- Joins the glass of a balance's right-hand sliding door to the plastic rack that guides and drives it.
- Datum: the plane of the rack's stud ends, the studs' height, and the rack's front end. "In" is toward the chamber.
- Rack: 4.6 mm studs for 2.2 mm countersunk screws at 2.5, 38, 78, 118 and 158 mm. A 4.6 mm release button at 17 mm sticks out 6 mm and tilts when pressed.
- Glass: 3 mm thick, 313 g, from 4.5 to 7.5 mm in; lower edge 12.3 mm up; from -3.7 to 157 mm along.
- Rail: outer face 0.7 mm in, from 10.5 mm below to 10.5 mm above. Drafts past it must be throttled.
- The base's top is 13 mm below at its highest, and the door slides 150 mm over it.
- A handle goes on the outside at the front, pushed with up to 15 N.
- White, wiped with ethanol; 3,000 a year.

The same cross-section serves from end to end, so it is an extrusion in aluminium 6063-T6, cut to 162 mm, drilled and painted white.

A 3 mm web stands on the studs and hangs outside the rail. It is 29 mm high and covers the rail's whole face, so air has to find its way through a 0.7 mm gap. Its lower edge stays 1.5 mm above the base.

At the top the section reaches over the rail, 0.6 mm clear, and forms a groove for the glass. The groove is 3.4 mm wide, which leaves 0.2 mm of glue each side, and 5.2 mm deep. The glass is bonded rather than clamped, so nothing presses on it.

Five countersunk holes take the rack's screws. A 7 mm hole gives the button 1.2 mm all round to tilt. One M2 thread at 8.5 mm holds the handle.

The part in OpenSCAD (millimetres):

```openscad
// Right carrier, drawn where it sits in the balance with its door shut:
// x runs outward and y rearward from the pan's axis, z up from the bench.
// The rack's stud ends lie at x = 105 and z = 72.5, its front end at y = -78.

$fn = 96;
eps = 0.01;

PITCH_X = 96.8;
SLIDE_Z = 72.5;
STEM_W = 8.2;
RACK_FRONT = -78;
BUTTON_Y = -61;
SIDE_SCREWS = [-75.5, -40, 0, 40, 80];
GLASS = 3;
BOND = 0.2;
DOOR_X = 97.5;
DOOR_Z = 84.8;
CARRIER_X = 108;
CARRIER_Z = 61;
CARRIER_TOP = 90;
CARRIER_REAR = 84;
CARRIER = [
    [105, CARRIER_Z, 0],
    [CARRIER_X, CARRIER_Z, 0.5],
    [CARRIER_X, CARRIER_TOP, 1.5],
    [DOOR_X + GLASS + BOND, CARRIER_TOP, 0],
    [DOOR_X + GLASS + BOND, DOOR_Z, 0],
    [DOOR_X - BOND, DOOR_Z, 0],
    [DOOR_X - BOND, CARRIER_TOP, 0],
    [96.3, CARRIER_TOP, 0.5],
    [96.3, 83.6, 0.5],
    [102.3, 83.6, 0.5],
    [102.3, 87.8, 0.5],
    [105, 87.8, 0.5]
];
HANDLE_SCREW_Y = -69.5;
HANDLE_Z = (CARRIER_Z + CARRIER_TOP) / 2;
depth = CARRIER_X - PITCH_X - STEM_W;

function xy(p) = [p[0], p[1]];
function unit(v) = v / norm(v);

// Points of a square corner p between a and b, rounded by r.
function corner(a, p, b, r) =
    let (u = unit(a - p), v = unit(b - p), steps = $fn / 4)
    r == 0 ? [p] : [
        for (i = [0 : steps])
            let (t = 90 * i / steps)
            p + r * (u + v) - r * (v * cos(t) + u * sin(t))
    ];

// A polygon with square corners; the third number rounds that corner.
module outline(points) {
    n = len(points);
    polygon([
        for (i = [0 : n - 1])
            each corner(xy(points[(i + n - 1) % n]), xy(points[i]),
                        xy(points[(i + 1) % n]), points[i][2])
    ]);
}

module along_y(points, y0, y1) {
    translate([0, y1, 0])
        rotate([90, 0, 0])
            linear_extrude(y1 - y0)
                outline(points);
}

// A hole through the wall from its outer face, countersunk to diameter sink.
module bore(d, y, z, sink = 0) {
    translate([CARRIER_X, y, z])
        rotate([0, -90, 0]) {
            translate([0, 0, -eps])
                cylinder(d = d, h = depth + 2 * eps);
            if (sink > 0)
                translate([0, 0, -eps])
                    cylinder(r1 = sink / 2 + eps, r2 = d / 2, h = (sink - d) / 2 + eps);
        }
}

// Holes for a rack's screws and button in the wall that carries it.
module slide_holes() {
    for (y = SIDE_SCREWS)
        bore(2.4, y, SLIDE_Z, sink = 4.2);
    bore(7, BUTTON_Y, SLIDE_Z);
}

module carrier_holes() {
    slide_holes();
    bore(2, HANDLE_SCREW_Y, HANDLE_Z);
}

difference() {
    along_y(CARRIER, RACK_FRONT, CARRIER_REAR);
    carrier_holes();
}
```
